Baskets of slides in a stainer need a hanger that an arm can pick up and that rests on tanks and ovens. Heights are from the tank's rim, widths from the middle.

- Rests: notches 6 mm deep, 2.2 mm wide at the bottom and 14.2 mm at the top, in end walls starting 70 to 71 mm out.
- Basket: top face at -62 mm. Its end lugs are 2.4 mm thick, with openings 2.4 mm wide, from 51.9 to 58.1 mm out, and guides 20 mm deep. It goes on after loading and comes off with at most 25 N.
- Hook: two 2 mm cheeks, outer faces 64 mm apart, with upright slots 2.3 mm wide and 6 mm deep. Its underside is 5 mm below the slots' bottoms. To let go, it drops 14 mm and moves sideways.
- Swing on the hook: at most 3°.
- Carried baskets pass at +42 mm.
- Load 5 N; xylene, ethanol, acid alcohol, water; 95 °C.
- 2,400 a year.

Everything the hanger touches lies in one plane, so it is a flat piece: 2 mm stainless 316, laser-cut, tumbled smooth and passivated. It needs no bends.

The top bar is 6 mm high and fills the hook's slots to their full depth. With 0.3 mm of play it can tilt by 0.3 / 6, or 3°. Its middle is raised 6 mm, and the sloping steps centre it over the cheeks with 1 mm each side. At 5 N the bar sees 2.5 × 24.5 / 12 = 5 MPa.

The bar's underside is 24 mm above the rim, so the lowered hook still clears the rim by 24 - 14 - 5 = 5 mm. The top, at 30 mm, stays 12 mm below passing baskets.

Arms reaching 78 mm out rest in the notches. The legs are 5 mm wide and spring inwards until their 0.7 mm beads snap under the lugs. Beads of 0.8 mm would make each leg spring 0.7 mm, and unclipping is estimated at 26 N with them, which misses the 25 N limit by 1 N. With 0.7 mm beads at the same slope each leg springs 58.7 - 58.1 = 0.6 mm, and unclipping takes 26 × 0.6 / 0.7 = 22 N.

CAD program (build123d, mm):

```python
"""Hanger."""

from build123d import *

T = 2  # thickness of the sheet
TANK_L = 144
NOTCH = 6
BASKET_H, BASKET_WALL, BASKET_DROP, LEG_X, LEG_W, LEG_GUIDE = 36, 2.4, 98, 55.5, 5, 20
HANGER_BAR = 24  # underside of the hanger's bar above the rim
Y_GUIDE = (490, 15, 10, 40, 3.5, 6, 4.5), (58.8, 32, 16, 4, 25, 25, 3, 4)
Z_GUIDE = (210, 12, 8, 25, 3.5, 6, 4.5), (45.4, 27, 13, 3, 20, 20, 3, 3.5)
BEAM_X = 74
BEAM_W = 20
BEAM_LEFT = BEAM_X - BEAM_W / 2
MAST_T = 3
MAST_X = BEAM_LEFT - Y_GUIDE[1][2] - MAST_T
CHEEK_X = MAST_X - Z_GUIDE[1][2]
X = Vector(1, 0, 0)
Y = Vector(0, 1, 0)


def prism(axis, outline, start, end):
    """An outline of (u, v) or (u, v, corner radius), extruded along X, Y or Z."""
    plane = Plane.YZ.offset(start) if axis == X else Plane.XZ.offset(-start) if axis == Y else Plane.XY.offset(start)
    with BuildPart() as body:
        with BuildSketch(plane) as sketch:
            Polygon(*[p[:2] for p in outline], align=None)
            for u, v, radius in (p for p in outline if len(p) == 3):
                fillet(sketch.vertices().sort_by_distance((u, v, 0))[0], radius)
        extrude(amount=end - start, dir=axis)
    return body.part


inner, outer, lug, tip = LEG_X - LEG_W / 2, LEG_X + LEG_W / 2, BASKET_H - BASKET_DROP, TANK_L / 2 + 6
bead, end = lug - BASKET_WALL + 0.1, lug - LEG_GUIDE
half = [(CHEEK_X + 1, HANGER_BAR), (CHEEK_X + 4, HANGER_BAR - 6), (inner, HANGER_BAR - 6, 3), (inner, end, 1), (outer - 1.5, end), (outer, end + 3),
        (outer, bead - 3), (outer + 0.7, bead - 0.7), (outer, bead),  # a higher bead unclips too hard
        (outer, lug + 0.4), (outer + 3, lug + 0.4), (outer + 3, lug + 3), (outer, lug + 6), (outer, -NOTCH - 11),
        (outer + 11, -NOTCH), (tip, -NOTCH, 1), (tip, 0, 1), (outer, 0, 2), (outer, HANGER_BAR, 4), (CHEEK_X + 10, HANGER_BAR), (CHEEK_X + 7, HANGER_BAR + 6)]

result = prism(Y, half + [(-p[0], *p[1:]) for p in half[::-1]], -T / 2, T / 2)
```
